- The body of a thumb exoskeleton: it joins motor, linkage frame and mounting yoke.
- Datum: the linkage's first pivot; z along the motor's shaft, which is at (31, -13).
- Servo: x 4 to 39, y -21 to -5, output face at z 12.2, 25 mm deep. Tapped M2 in that face at x 7 and 21, y -18 and -8. Its horn is 14 mm across.
- Frame, 5 mm thick about z 0: feet at y -25, M2 threads at x 14 and 38. The yoke clamps from outside with the same screws.
- Crank: 29 mm long, z 3.5 to 9.1, hub radius 8.5, tip radius 4.5. It swings from -9° to 25° from x toward y, and must be caught at 28°.
- A guard is screwed on at y 0, z 23, x 12 and 30.
- The servo's lead, 4 mm thick in its spiral sleeve, runs along y at x 52.5, z 18.3. A 2.5 mm cable tie holds it at y -14.
- Stall torque 0.9 N m; 750 mm falls; 10 a year.

Servo and frame must keep their places relative to each other, so I make deck and wall one PA12 print. No split line can shift.

The deck is 2 mm thick, from z 10.2 to the servo's face, and clears the crank by 1.1 mm. It has a 15 mm window for the horn and four 2.2 mm holes, drilled in a jig from the frame's seat. At a stall each screw takes about 0.9 / (4 × 0.0086) = 26 N. Ribs and a rim stiffen the deck.

A 1.4 mm sleeve surrounds the servo up to z 26.2, with 0.4 mm of room. Its outboard side is thicker, to hold the guard's inserts, and hollow elsewhere. The wall has a rebate for the frame's feet, with 2.5 mm left under the screws.

At the deck's outboard edge, a block 5 mm thick reaches down to z 5.6 and meets the crank's flank along 16 mm. About 17 mm out, a stall presses it with 53 N.

The part in build123d (millimetres):

```python
"""Thumb housing. The servo is screwed to its deck, and the frame to its wall."""

import math
from dataclasses import dataclass
from build123d import *

LIFT = 100
M2 = 2
M2_CLOSE = 2.2
M2_CLEAR = 2.4
INSERT_LENGTH = 4
INSERT_OVER = 1
FIT, LEAD_IN = 0.2, 0.3  # room beside the frame's feet and the cable tie; the chamfer at the sleeve's mouth
ROOT_SPAN, ROOT_ANGLE = 25, 120
REST_ANGLE = 84  # of the linkage's rocker at zero flexion
ROCKER_EAR = (18.5, 33)
THUMB_EAR = (33, 15)
FRAME_T = 5
BAR_EDGE = 0.5
SHORT_ROD = 21
FINGER_RANGE, THUMB_RANGE = (-15, 45), (-15, 15)  # flexion at the knuckle, from the rest angle; the thumb stays clear of the index finger
FLEXION = {"little": -2, "ring": 2, "middle": 2, "index": 0, "thumb": -10}
CRANK_LENGTH, THUMB_CRANK_LENGTH = 17, 29  # shorter than the rocker's ear, so that the linkage gears the servo down
CRANK_HUB_R = 8.5
CRANK_TIP_R = 4.5
SERVO_LEVEL, SERVO_DEPTH, SERVO_LENGTH, SERVO_WIDTH, SERVO_NOSE, SERVO_CORNER = 12.2, 25, 35, 16, 8, 2
SERVO_MOUNTS = [(x, y) for x in (10, 24) for y in (-5, 5)]
MOUNT_WALL = 2
HORN_WINDOW = 15
MOUNT_LEVEL = SERVO_LEVEL - MOUNT_WALL
BAND_WALL = 1.4
SERVO_ROOM = 0.4  # between the servo's sides and its sleeve
BAND_INNER = SERVO_WIDTH / 2 + SERVO_ROOM
BAND_OUTER = BAND_INNER + BAND_WALL
BASE_BOSS_D = 7.6
TIE_W = 2.5
TIE_BRIDGE_T = 2
SPIRAL_D = 4
THUMB_ORIGIN, THUMB_YAW, THUMB_PITCH, THUMB_ROLL = (89, 15, -52), -45, 18, -33
THUMB_SHAFT = (31, -13)
THUMB_FOOT = -25
THUMB_FOOT_SCREWS = (14, 38)
WALL_BACK, WALL_FRONT, WALL_FROM, WALL_TO, WALL_BOTTOM = -27.5, -24, -9, 54, -6
DECK_OUTLINE = [(WALL_FROM, WALL_BACK), (WALL_TO, WALL_BACK), (64, -34), (78, -31), (75, -19), (69, 5), (57, 7), (44, 0), (0, 0), (0, -12), (WALL_FROM, -12)]
DECK_PAD, DECK_BOSS_H, DECK_CORNER = [(59, -2, 2), (66, -2, 2), (65, 2, 2), (59, 3.5, 2)], 3, 2
DECK_RIBS, DECK_RIB_T = [(-7, 1, -13.5), (35, 45, -25), (57, 72, -17.5)], 1.6  # from, to, y
LEAD_TIE, LEAD_BRIDGE = (52.5, -14, 18.3), (8, 4.6)
SERVO_SLEEVE_TO, SERVO_SLEEVE_CORNER = 26.2, 3.5
SLEEVE_RIBS, SLEEVE_RIB_TOP, SLEEVE_BOSS = (19, 27), 21, (23, 21, 5)  # the boss: x, z, diameter
DECK_STUDS, STUD_D, STUD_H = [(4, -25), (42, -28)], 3.5, 1
THUMB_OVERTRAVEL, STOP_ALONG, STOP_W, STOP_Z = 3, (9, 25), 5, (5.6, 15.2)  # the block that the crank's flank meets past full flexion
THUMB_BOSS_Y, THUMB_GUARD_SCREWS, THUMB_GUARD_SCREW_Z = 0, (12, 30), 23
WALL_WINDOW = ((19, 33), (-3, 7))


def polar(radius, angle):
    return Vector(radius * math.cos(math.radians(angle)), radius * math.sin(math.radians(angle)))


def heading(v):
    return math.degrees(math.atan2(v.Y, v.X))


def belt(wheels, closed=True):
    """The straight runs (start, end, heading) of a line round wheels (x, y, r); it turns left round a positive r."""
    runs = []
    for (x1, y1, r1), (x2, y2, r2) in zip(wheels, wheels[1:] + wheels[:closed]):
        span = Vector(x2 - x1, y2 - y1)
        way = heading(span) + math.degrees(math.asin((r1 - r2) / span.length))
        runs.append((Vector(x1, y1) + polar(r1, way - 90), Vector(x2, y2) + polar(r2, way - 90), way))
    return runs


def wrap(r, before, after):
    """The angle through which a belt turns on a wheel."""
    return (after - before) % 360 if r > 0 else -((before - after) % 360)


def outline(wheels):
    """A face bounded by arcs on the wheels and the tangents between them."""
    runs = belt(wheels)
    with BuildSketch(mode=Mode.PRIVATE) as sketch:
        with BuildLine():
            for (x, y, r), (_, end, before), (start, stop, after) in zip(wheels, runs[-1:] + runs, runs):
                if r:
                    ThreePointArc(end, Vector(x, y) + polar(r, before + wrap(r, before, after) / 2 - 90), start)
                Line(start, stop)
        make_face()
    return sketch.sketch


def slab(xs, ys, zs):
    """A box between limits."""
    return Solid.make_box(*(abs(b - a) for a, b in (xs, ys, zs)), Plane((min(xs), min(ys), min(zs))))


def drill(at, along, d, depth):
    """A round hole's room, or a round boss."""
    return Solid.make_cylinder(d / 2, depth, Plane(at, z_dir=along))


def insert_hole(at, along, thread=M2, tip=1.5):
    """The seat of a heat-set insert, with room for the screw's tip under it."""
    return drill(at, along, thread + INSERT_OVER, INSERT_LENGTH) + drill(at, along, thread + 0.4, INSERT_LENGTH + tip)


CUT = Mode.SUBTRACT
UP = (0, 0, 1)
UPPER_PIVOT = polar(ROOT_SPAN, ROOT_ANGLE)


def crank_wheels(length):
    return [(0, 0, CRANK_HUB_R), (length, 0, CRANK_TIP_R)]


HAND = Pos(0, 0, LIFT)
THUMB_IN_HAND = Pos(THUMB_ORIGIN) * Rot(0, 0, THUMB_YAW) * Rot(0, THUMB_PITCH, 0) * Rot(THUMB_ROLL, 0, 0)
THUMB = HAND * THUMB_IN_HAND


@dataclass
class Digit:
    name: str
    plane: Location  # of its linkage
    side: int  # on which the servo stands
    shaft: Vector
    rod: float
    flex: float
    crank: float = CRANK_LENGTH
    ear: tuple = ROCKER_EAR
    limits: tuple = FINGER_RANGE
    body: str = "base"

    def ear_at(self, flex):
        return UPPER_PIVOT + polar(self.ear[0], REST_ANGLE - flex + self.ear[1])

    def crank_angle(self, flex):
        to_ear = self.ear_at(flex) - self.shaft
        return heading(to_ear) + math.degrees(math.acos((self.crank ** 2 + to_ear.length ** 2 - self.rod ** 2) / (2 * self.crank * to_ear.length)))

    def turn(self, flex):
        return round(self.crank_angle(flex) - self.crank_angle(self.flex), 1)

    def at(self, point, angle=0):
        return self.plane * Pos(point) * Rot(0, 0, angle)

    def on_shaft(self, angle, level=0):
        """z points along the shaft toward the servo."""
        return self.at(self.shaft, angle) * Rot(0 if self.side > 0 else 180, 0, 0) * Pos(0, 0, level)


THUMB_DIGIT = Digit("thumb", THUMB * Rot(180, 0, 0) * Rot(0, 0, -ROOT_ANGLE), -1,
                    polar(THUMB_SHAFT[0], ROOT_ANGLE) + polar(THUMB_SHAFT[1], ROOT_ANGLE - 90), SHORT_ROD, FLEXION["thumb"],
                    THUMB_CRANK_LENGTH, THUMB_EAR, THUMB_RANGE, "thumb module")
THUMB_SERVO_X = (THUMB_SHAFT[0] + SERVO_NOSE - SERVO_LENGTH, THUMB_SHAFT[0] + SERVO_NOSE)
LEAD_CLAMP = Pos(LEAD_TIE) * Rot(0, 0, 90)
THUMB_MOUNTS = [(THUMB_SHAFT[0] - x, THUMB_SHAFT[1] + y) for x, y in SERVO_MOUNTS]


def crank_flank():
    """Along the leading flank of the thumb's crank, from its hub, as it stands at the flexion stop; y points away from the crank."""
    at_tip, at_hub, _ = belt(crank_wheels(THUMB_CRANK_LENGTH))[1]
    angle = ROOT_ANGLE - THUMB_DIGIT.crank_angle(THUMB_RANGE[1] + THUMB_OVERTRAVEL)
    return Pos(THUMB_SHAFT) * Rot(0, 0, angle) * Pos(at_hub) * Rot(0, 0, heading(at_tip - at_hub))


def point(place, *at):
    return [round(v, 4) for v in (place * Pos(*(at or (0, 0, 0)))).position]


(x0, x1), y, top = THUMB_SERVO_X, THUMB_SHAFT[1], SERVO_LEVEL
wall, (bridge_l, bridge_w) = SERVO_ROOM + BAND_WALL, LEAD_BRIDGE
with BuildPart() as housing:
    with BuildSketch(Plane.XY.offset(MOUNT_LEVEL)) as deck:  # it roofs crank and rod
        Polygon(*DECK_OUTLINE, align=None)
        fillet([v for v in deck.vertices() if v.Y > WALL_BACK + 1], DECK_CORNER)
    extrude(amount=MOUNT_WALL)
    add(slab((WALL_FROM, WALL_TO), (WALL_BACK, WALL_FRONT), (WALL_BOTTOM, MOUNT_LEVEL)))
    with BuildSketch(Plane.XY.offset(MOUNT_LEVEL)):  # the rim of its tail
        Polygon(*DECK_OUTLINE[1:4], *[(a - 0.5, b + 2) for a, b in DECK_OUTLINE[3:0:-1]], align=None)
    extrude(amount=-DECK_BOSS_H)
    extrude(Plane.XY.offset(top) * outline(DECK_PAD), DECK_BOSS_H, dir=UP, taper=10)
    for *ends, across in DECK_RIBS:
        extrude(Plane.XY.offset(top) * outline([(x, across, DECK_RIB_T / 2) for x in ends]), DECK_BOSS_H, dir=UP)
    with BuildSketch(Plane.XY.offset(top)):  # the servo's sleeve
        with Locations((x0 - wall, y - BAND_OUTER)):
            RectangleRounded(SERVO_LENGTH + 2 * wall, THUMB_BOSS_Y - y + BAND_OUTER, SERVO_SLEEVE_CORNER, align=Align.MIN)
    extrude(amount=SERVO_SLEEVE_TO - top)
    add(crank_flank() * slab(STOP_ALONG, (0, STOP_W), STOP_Z))
    with BuildSketch(Plane.XZ.offset(BAND_WALL - THUMB_BOSS_Y)):  # its thick side is hollow round the guard's inserts
        with Locations(((x0 + x1) / 2, top)):
            Rectangle(SERVO_LENGTH - 2 * SERVO_CORNER, SERVO_SLEEVE_TO - top - BAND_WALL, align=(Align.CENTER, Align.MIN))
        with Locations(*[(x, THUMB_GUARD_SCREW_Z) for x in THUMB_GUARD_SCREWS]):
            Circle(BASE_BOSS_D / 2, mode=CUT)
    extrude(amount=BAND_INNER, mode=CUT)
    with BuildSketch(Plane.XY.offset(top)):
        with Locations(((x0 + x1) / 2, y)):
            RectangleRounded(SERVO_LENGTH + 2 * SERVO_ROOM, 2 * BAND_INNER, SERVO_CORNER)
    extrude(amount=SERVO_DEPTH, mode=CUT)
    chamfer(housing.faces().sort_by(Axis.Z)[-1].inner_wires()[0].edges(), LEAD_IN)
    with BuildSketch(*[Plane.YZ.offset(x) for x in SLEEVE_RIBS]):  # ribs between sleeve and wall
        Polygon((WALL_BACK, top), (y - BAND_OUTER, top), (y - BAND_OUTER, SLEEVE_RIB_TOP), align=None)
    extrude(amount=DECK_RIB_T / 2, both=True)
    studs = [((*at, MOUNT_LEVEL), UP, STUD_D, MOUNT_WALL + STUD_H) for at in DECK_STUDS]
    for at, out, d, height in [((SLEEVE_BOSS[0], y - BAND_OUTER, SLEEVE_BOSS[1]), (0, -1, 0), SLEEVE_BOSS[2], STUD_H), *studs]:
        with BuildPart() as stud:
            add(drill(at, out, d, height))
            fillet(stud.edges().sort_by(Axis(at, out))[-1], BAR_EDGE)
    under, floor, lip = -SPIRAL_D / 2 - TIE_BRIDGE_T, top - LEAD_TIE[2], TIE_W / 2 + FIT  # the bridge that the servo's lead is tied to
    bridge = slab((-bridge_l / 2, bridge_l / 2), (-bridge_w / 2, bridge_w / 2), (floor, -SPIRAL_D / 2))
    add(LEAD_CLAMP * (bridge - slab((-lip, lip), (-bridge_w, bridge_w), (floor, under))))
    add(slab((WALL_FROM, WALL_TO), (THUMB_FOOT, WALL_FRONT), (WALL_BOTTOM, FRAME_T / 2 + FIT)), mode=CUT)  # rebate for the frame's feet
    add([drill((*THUMB_SHAFT, MOUNT_LEVEL), UP, HORN_WINDOW, MOUNT_WALL), slab(WALL_WINDOW[0], (WALL_BACK, WALL_FRONT), WALL_WINDOW[1]),
         *[drill((*at, MOUNT_LEVEL), UP, M2_CLOSE, MOUNT_WALL) for at in THUMB_MOUNTS]], mode=CUT)
    add([drill((x, WALL_BACK, 0), (0, 1, 0), M2_CLEAR, THUMB_FOOT - WALL_BACK) for x in THUMB_FOOT_SCREWS], mode=CUT)
    add([insert_hole((x, THUMB_BOSS_Y, THUMB_GUARD_SCREW_Z), (0, -1, 0)) for x in THUMB_GUARD_SCREWS], mode=CUT)

result = housing.part
```
